A toy duck's beak is made of two identical plates, one turned over, each plugged into the flat chest. I'd like you to design that plate.

The chest is 6 mm thick and 38 mm wide, with five columns of 4.2 mm holes at 7 mm pitch. One plate uses a row of holes, the other the row 7 mm below, so each must stay on its own side of the plane 3.5 mm from its row. The eyes' lower edges are 5.2 mm above the upper row.

The beak should stand out about 30 mm and accept other kit blocks, whose pegs are 2.9 mm long. It's the first thing to hit a wall, with up to 8 N head-on. Children fit and remove it by hand. Volume is 100,000 a year, and our moulds have two halves with no side cores.

A 3 mm plate fits under the 3.5 mm limit and leaves 1 mm between the two halves of the beak. A peg is 3.4 mm high over its flats, though, and is centred on the hole row, so half of it would stand above the plate. I add a flange along the rear edge, 1.6 mm thick and 2.3 mm above the pegs' axis. It roots the pegs fully and gives a broad face that passes wall knocks straight into the chest.

Three pegs, at −14, 0 and 14 mm, hold the plate. The plate is 36.4 mm wide and 31 mm long, with twenty holes on the 7 mm grid for other blocks. One of them is widened to 6.2 mm. A panel sunk by 0.6 mm leaves raised rings round the holes of the three rear rows.

It is moulded in ABS and parted through the pegs, so it needs no side cores.

The model, in CadQuery:

```python
"""Beak plate. A thin plate under the level of its three pegs, which point to +y."""

import cadquery as cq
from math import asin, cos

PITCH = 7
HOLE = 4.2
WIDE_HOLE = 6.2
MARGIN = 5  # last hole to the edge
WIDE_RING = 8.8
CORNER = 0.4
PEG_PLAY = 0.1  # a peg's core clears its hole
PEG = HOLE - PEG_PLAY
PEG_FLATS = 3.4
PEG_GRIP = 0.02  # interference over a peg's four lands, to which each mould is tuned: about 10 N in and out
LAND = (0.4, 1.2, 0.6)  # wide, long, its ramp
PEG_LENGTH = 2.9
PEG_POCKET = (1.2, 1.7)  # cored from both faces
PEG_WEB = 1
PEG_RAMP = 0.8
LEAD_IN = 0.3
DRAFT = 1
BEAM_THICK = 3
BEAM_RING = 6.2
BEAK_HOLES = (5, 4)
BEAK_WIDTH = 36.4
BEAK_RECESS = 0.6
BEAK_PANEL = (33.6, 23)  # wide, reach from the face
BEAK_FLANGE = (1.6, 2.3)  # thick, high


def span(holes):
    """The length of a block with so many holes in a row."""
    return (holes - 1) * PITCH + 2 * MARGIN


def row(holes):
    """The places of a row's holes, from its middle."""
    return [(k - (holes - 1) / 2) * PITCH for k in range(holes)]


def peg_core(length):
    """A shank along +y that clears the hole, with a ramp at its tip."""
    r = PEG / 2
    return (
        cq.Workplane("XY")
        .polyline([(0, 0), (r, 0), (r, length - PEG_RAMP), (r - LEAD_IN, length), (0, length)])
        .close()
        .revolve(360, (0, 0, 0), (0, 1, 0))
    )


def peg_lands(length):
    """Four narrow lands along +y, which alone touch the hole; they end in a ramp."""
    crest, (wide, _, ramp) = (HOLE + PEG_GRIP) / 2, LAND
    across = 2 * crest * cos(asin(PEG_FLATS / 2 / crest) - wide / crest)
    return (
        cq.Workplane("XY")
        .polyline([(0, 0), (crest, 0), (crest, length), (crest - PEG_PLAY, length + ramp), (0, length + ramp)])
        .close()
        .revolve(360, (0, 0, 0), (0, 1, 0))
        .intersect(cq.Workplane("XY").box(across, 4 * PEG_LENGTH, PEG_FLATS))
    )


def edge_peg():
    """A peg along +y from an edge at the origin, with a flat and a pocket in each face."""
    peg = (
        peg_core(PEG_LENGTH + CORNER)
        .union(peg_lands(LAND[1] + CORNER))
        .translate((0, -CORNER, 0))
        .intersect(cq.Workplane("XY").box(2 * PEG, 4 * PEG_LENGTH, PEG_FLATS))
    )
    pocket = cq.Workplane("XY").box(PEG_POCKET[1], PEG_POCKET[0], PEG)
    for way in (1, -1):
        peg = peg.cut(pocket.translate((0, CORNER + PEG_POCKET[0] / 2, way * (PEG_WEB + PEG) / 2)))
    return peg


length = span(BEAK_HOLES[1])
xs, ys = row(BEAK_HOLES[0]), [y - length / 2 for y in row(BEAK_HOLES[1])]
wide = (0, ys[2])

# sunken panel round the three rear rows
rings = (
    cq.Workplane("XY")
    .pushPoints([(x, y) for x in xs for y in ys[1:]])
    .circle(BEAM_RING / 2)
    .extrude(-BEAK_RECESS)
    .union(cq.Workplane("XY").center(*wide).circle(WIDE_RING / 2).extrude(-BEAK_RECESS))
)
panel = (
    cq.Workplane("XY")
    .center(0, -(BEAK_PANEL[1] + BEAK_FLANGE[0] / 2) / 2)
    .rect(BEAK_PANEL[0], BEAK_PANEL[1] - BEAK_FLANGE[0] / 2)
    .extrude(-BEAK_RECESS)
    .cut(rings)
)

# flange that carries the pegs
flange = (
    cq.Workplane("XY", origin=(0, -BEAK_FLANGE[0] / 2, -BEAK_RECESS))
    .rect(BEAK_WIDTH - 2 * CORNER, BEAK_FLANGE[0])
    .extrude(BEAK_RECESS + BEAK_FLANGE[1], taper=DRAFT)
)

outline = cq.Sketch().rect(BEAK_WIDTH, length).vertices().fillet(CORNER)
piece = (
    cq.Workplane("XY", origin=(0, -length / 2, 0))
    .placeSketch(outline)
    .extrude(-BEAM_THICK, taper=DRAFT)
    .cut(panel)
    .cut(
        cq.Workplane("XY")
        .pushPoints([(x, y) for x in xs for y in ys])
        .circle(HOLE / 2)
        .extrude(-BEAM_THICK)
    )
    .cut(cq.Workplane("XY").center(*wide).circle(WIDE_HOLE / 2).extrude(-BEAM_THICK))
    .union(flange)
)
peg = edge_peg()
for x in xs[::2]:
    piece = piece.union(peg.translate((x, 0, 0)))

result = piece
```
